Eight million of these are needed a year, forty for each toy car: the hard middle of a small mecanum roller. It turns freely on a fixed steel pin 1.5 mm across, between two plastic lug faces 19 mm apart, and carries a soft TPE tread 16.6 mm long and 11.4 mm across at its middle. One roller may carry the whole car, 4.4 N, and ten times that in a landing. The tread must neither turn on it nor creep off when the car is pushed along the roller's axis. Floor dust and some water get in, and nobody will oil it.

The tread has to stay on without glue, so the core is polypropylene, which a suitable TPE bonds to as it is moulded over it. Flanges 7.8 mm across and 1 mm thick stand at both ends of the 6.6 mm body. They stop the tread creeping sideways, and they close the ends of the tread's mould.

The flanges also rub on the lugs in place of the soft tread. The length over them is 18.6 mm, which leaves 0.2 mm at each end, and their outer edges are rounded by 0.4 mm.

The bore is 1.7 mm, 0.2 mm over the pin, so dust does not jam it. The full length bears on the pin: 4.4 / (1.5 × 18.6) = 0.16 MPa, low enough to run dry. At this number the shape is kept to plain rounds, with the bore cored from both ends.

The part in build123d (millimetres):

```python
"""Roller core."""

from build123d import *

RUN = 0.2  # play of a moulded bearing, on the diameter
SLEEVE_LENGTH = 16.6
CORE_D, FLANGE_D, FLANGE_T = 6.6, 7.8, 1
ROLLER_PIN_D = 1.5


def outline(points, r=0):
    """A closed sketch through points, its corners rounded by r."""
    area = sum(a[0] * b[1] - b[0] * a[1] for a, b in zip(points, [*points[1:], points[0]]))
    with BuildSketch() as sketch:
        Polygon(*(points if area > 0 else points[::-1]), align=None)
        if r:
            fillet(sketch.vertices(), r)
    return sketch.sketch


def turned(points, mode=Mode.ADD):
    """A section of (radius, height) revolved about z."""
    add(revolve(Plane.XZ * outline(points), Axis.Z, mode=Mode.PRIVATE), mode=mode)


half = SLEEVE_LENGTH / 2
with BuildPart() as core:
    turned([(0, -half - FLANGE_T), (FLANGE_D / 2, -half - FLANGE_T), (FLANGE_D / 2, -half), (CORE_D / 2, -half + 0.2),
            (CORE_D / 2, half - 0.2), (FLANGE_D / 2, half), (FLANGE_D / 2, half + FLANGE_T), (0, half + FLANGE_T)])
    ends = core.edges().filter_by(GeomType.CIRCLE).group_by(Axis.Z)
    fillet(ends[0] + ends[-1], 0.4)
    Hole((ROLLER_PIN_D + RUN) / 2)

result = core.part
```
